Trim piece between a robot's curved plastic roof and the scanner guard above it. It closes the gap and hides leads; the guard is carried by steel pillars, not by this part. Datum: the scanner's axis at the underside of the guard's foot.

- Guard foot: 84 long, 88 wide. Rear fins run back at 39° to either side, level with the datum, out to 108. The front fin's underside is 12.5 below it at 46 ahead and 30.5 below at 92.
- Roof on the centreline: 15.5 below the datum at the axis, 49 below at 102 ahead, 8 below at 150 behind. At 113 to each side it's about 10 lower.
- The roof is 3.2 mm ABS. Screws into it get M3 inserts, melted in, with a 1.5 mm rubber washer on each.
- Pillars: 10 mm, 36 to each side.
- Leads: a 16 mm passage on the axis; 6 mm ones 31 ahead and 31 to each side.
- Aerials stand 188 to each side.
- Removable from above. 150 a year.

The piece has to follow a roof that curves both ways yet end in a level seat, and 150 a year won't pay for a mould. It's vacuum formed in ABS from 6 mm sheet, which leaves about 5.6 mm.

A pad of 220 × 226 mm follows the roof, 10.2 mm high. Its routed edge stands about 6 mm high, and 8.6 mm at the front, where the roof is steep and the cut upright. A bevel up to 13 mm wide rises from it. In the middle a level pedestal, 84 × 96 mm with sloping sides for release, lies under the guard's foot, 0.3 mm below the pillars' tops. That alone wouldn't keep the guard's weight off the plastic: the sheet hardly stretches on the pedestal's top and may stay 6 mm thick, 0.4 mm more than drawn, and the front fin would clear the pad by only 0.5 mm. So a 1 mm washer, 10 mm across, lies on each pillar under the guard's foot and lifts the guard by as much. That makes the gaps 1.3 and 1.5 mm, or 0.9 and 1.1 mm where the sheet stays 6 mm thick. A roof that comes out high takes its share of them too, as the pillars stand on the frame and this piece on the roof. So a 0.5 mm feeler must pass under the foot and all three fins at assembly; where it doesn't, each pillar gets one or two washers more. With three, the guard's M5 × 12 screws still reach 6 mm into the pillars through its 3 mm foot.

The pillar holes are 14 mm, 2 mm clear all round, for the forming's scatter. The front fin needs as much: 12.5 mm below the datum it starts 46 mm ahead, and the sloping front of an 88 mm pedestal would reach 45.3 mm there, which leaves 0.7 mm. So the pedestal is 84 mm long, as the guard's foot is, which leaves 2.7 mm. The leads get 16 and 6 mm holes.

Four countersunk M3 screws in the bevel's corners, 200 × 205 mm apart, hold it from above. All holes are drilled in a jig.

CAD program (CadQuery, mm):

```python
"""Plinth, drawn where it stands on the robot: x runs to the rear, y to the right, z up from the floor. The brief's datum is at (-392, 0, 891)."""

import math
import cadquery as cq

SIDES = (-1, 1)  # left, right
CLEAR = {3: 3.4, 4: 4.5, 5: 5.5, 6: 6.6, 8: 9}  # ISO 273 clearance holes
CROWN = [(-645, 60), (-638, 208), (-627, 468), (-621, 673), (-523, 872), (-254, 891), (85, 861), (367, 744), (459, 543), (493, 221), (494, 60)]
CREASE = [(-617, 60), (-610, 207), (-596, 467), (-585, 660), (-505, 831), (-253, 856), (75, 826), (348, 722), (441, 538), (476, 219), (476, 60)]
FLANK = [(-528, 60), (-524, 206), (-512, 464), (-495, 629), (-452, 741), (-233, 760), (28, 742), (278, 641), (339, 510), (379, 206), (376, 60)]
HALF_WIDTH, CREASE_Y, CREASE_BLEND, SHOULDER_BULGE = 375, 226, 18, 0.11
PLINTH_X, PLINTH_SIZE, PLINTH_H, PLINTH_WALL, PLINTH_SCREWS = -397, (220, 226, 13), 10.2, 5.6, (200, 205)
PLINTH_EDGE, PLINTH_BEVEL, PEDESTAL_EDGE = 6, 13, 7  # the height of its cut edge, the width of the flat bevel above it, the radius round the pedestal
PLINTH_SCREW_H = 6.5
SCANNER_X = -392
PEDESTAL = (84, 96, 14)  # any longer, its sloping front comes too near the guard's front fin
PEDESTAL_Z = 891
GREEN_LAMPS = [(-31, -31), (-31, 31)]  # from the scanner's axis
SINK_D = 6.8
PILLARS, PILLAR_HOLES = [(SCANNER_X, -36), (SCANNER_X, 36)], (20, 14)  # places; hole sizes in the roof and in the plinth


def arch(polygon, u):
    """The point at u (0 to 1) of the cubic B-spline of a control polygon."""
    spans = len(polygon) - 3
    k = min(max(int(u * spans), 0), spans - 1)
    knot = lambda i: min(max(i - 3, 0), spans) / spans
    d = [complex(*p) for p in polygon[k:k + 4]]
    for r in (1, 2, 3):
        for j in range(3, r - 1, -1):
            share = (u - knot(j + k)) / (knot(j + k + 4 - r) - knot(j + k))
            d[j] = (1 - share) * d[j - 1] + share * d[j]
    return d[3]


def outside(u, y):
    """x + iz of the skin: a crowned band, a blended crease and a shoulder."""
    y, start, width = abs(y), CREASE_Y - CREASE_BLEND, HALF_WIDTH - CREASE_Y
    fall = lambda s: s - SHOULDER_BULGE * s * (1 - s)
    t = min(max((y - start) / (2 * CREASE_BLEND), 0), 1)
    crown = 1 - (1 - (min(y, start) / CREASE_Y) ** 2) * (1 - t) ** 2
    shoulder = fall(max(y - CREASE_Y, CREASE_BLEND) / width) * t * t
    a, b, c = (arch(p, u) for p in (CROWN, CREASE, FLANK))
    return a + (b - a) * crown + (c - b) * shoulder


def slope(u, y):
    """The outward direction in the section, and how fast the skin falls toward +y."""
    along = outside(u + 1e-4, y) - outside(u - 1e-4, y)
    out = 1j * along / abs(along)
    return out, ((outside(u, y - 0.05) - outside(u, y + 0.05)) / out).real * 10


def skin(u, y, depth=0):
    out, fall = slope(u, y) if depth else (0, 0)
    p = outside(u, y) - out * depth * math.hypot(1, fall)
    return cq.Vector(p.real, y, p.imag)


def skin_plane(x, y):
    """The tangent plane on the roof at x, y; its z points out."""
    low, high = 0.25, 0.8
    for _ in range(22):
        u = (low + high) / 2
        p = skin(u, y)
        low, high = (u, high) if p.x < x else (low, u)
    out, fall = slope(u, y)
    normal = cq.Vector(out.real, fall, out.imag).normalized()
    return cq.Plane(origin=p, xDir=cq.Vector(0, 1, 0).cross(normal), normal=normal)


def arch_wire(point):
    steps = [k / 32 for k in range(-1, 34)]
    points = [point(u) for u in steps]
    return cq.Wire.assembleEdges([cq.Edge.makeSpline(points, parameters=steps), cq.Edge.makeLine(points[-1], points[0])])


def crown_body(depth):
    edge = CREASE_Y - CREASE_BLEND
    return cq.Solid.makeLoft([arch_wire(lambda u: skin(u, y, depth)) for y in (-edge, 0, edge)])


def rounded_ring(width, height, radius):
    """Points a + ib round a rounded rectangle, four to each corner and side."""
    a, b, points = width / 2 - radius, height / 2 - radius, []
    corners = [[complex(*c) + radius * 1j ** (k + n / 4) for n in range(5)] for k, c in enumerate(((a, b), (-a, b), (-a, -b), (a, -b)))]
    for this, following in zip(corners, corners[1:] + corners[:1]):
        points += this[:4] + [this[4] + (following[0] - this[4]) * n / 4 for n in range(4)]
    return points


def ring_wire(points):
    closed, span = points + points[:1], len(points) // 8
    return cq.Wire.assembleEdges([
        cq.Edge.makeSpline(closed[k:k + span + 1], parameters=list(range(span + 1)))
        for k in range(0, len(points), span)
    ])


def grid(a, b):
    return [(i * a / 2, j * b / 2) for i in SIDES for j in SIDES]


def plinth_seats():
    return [skin_plane(PLINTH_X + a, b) for a, b in grid(*PLINTH_SCREWS)]


def plinth_ring(inset, height):
    """Round the plinth, inset from its edge and that high above the roof."""
    length, width, radius = PLINTH_SIZE
    ring = rounded_ring(length - 2 * inset, width - 2 * inset, radius - inset / 2)
    return [skin_plane(PLINTH_X + p.real, p.imag).toWorldCoords((0, 0, height)) for p in ring]


def plinth_form(wall):
    """The plinth's outside (wall = 0) or its inside: a pad that follows the roof, a flat bevel down to its cut edge, and a level pedestal."""
    grade = (PLINTH_H - PLINTH_EDGE) / PLINTH_BEVEL
    edge, high = (plinth_ring(inset, PLINTH_EDGE + grade * inset - wall * math.hypot(1, grade)) for inset in (0, PLINTH_BEVEL + 4))
    low = [p * 2 - q for p, q in zip(edge, high)]
    foot, lid = (ring_wire([cq.Vector(p.x, p.y, z) for p in ring]) for ring, z in ((low, PEDESTAL_Z - 120), (high, PEDESTAL_Z + 20)))
    bevel = cq.Solid.makeLoft([foot, ring_wire(low), ring_wire(high), lid], True)
    top = (
        cq.Sketch()
        .rect(PEDESTAL[0] - 1.8 * wall, PEDESTAL[1] - 1.8 * wall)
        .vertices()
        .fillet(PEDESTAL[2] - wall)
    )
    pedestal = (
        cq.Workplane(origin=(SCANNER_X, 0, PEDESTAL_Z - 0.3 - wall))  # the guard stands on the pillars, on 1 mm washers, and so 1.3 clear of it
        .placeSketch(top)
        .extrude(-30, taper=-6)
        .faces(">Z")
        .edges()
        .fillet(PEDESTAL_EDGE - wall)
    )
    return cq.Workplane(obj=bevel).intersect(cq.Workplane(obj=crown_body(wall - PLINTH_H))).union(pedestal)


def plinth_outline(z):
    return ring_wire([cq.Vector(p.x, p.y, z) for p in plinth_ring(0, 0)])


outer, inner = plinth_form(0), plinth_form(PLINTH_WALL)

# the holes for the pillars, and for the leads of scanner and green lamps
holes = (
    cq.Workplane(origin=(0, 0, PEDESTAL_Z + 3))
    .pushPoints(PILLARS)
    .circle(PILLAR_HOLES[1] / 2)
    .pushPoints([(SCANNER_X, 0)])
    .circle(16 / 2)
    .pushPoints([(SCANNER_X + x, y) for x, y in GREEN_LAMPS])
    .circle(6 / 2)
    .extrude(-(PLINTH_WALL + 6))
)

sink = (
    cq.Workplane("XZ")
    .polyline([
        (0, -PLINTH_H),
        (CLEAR[3] / 2, -PLINTH_H),
        (CLEAR[3] / 2, (CLEAR[3] - SINK_D) / 2),
        (SINK_D / 2, 0),
        (SINK_D / 2, PLINTH_H),
        (0, PLINTH_H),
    ])
    .close()
    .revolve(360, (0, 0, 0), (0, 1, 0))
    .translate((0, 0, PLINTH_SCREW_H))
)

blank = cq.Solid.extrudeLinear(plinth_outline(PEDESTAL_Z - 100), [], cq.Vector(0, 0, 150))
plinth = cq.Workplane(obj=blank).intersect(outer).cut(inner).cut(holes)
for seat in plinth_seats():
    plinth = plinth.cut(cq.Workplane(obj=sink.val().moved(cq.Location(seat))))

result = plinth
```
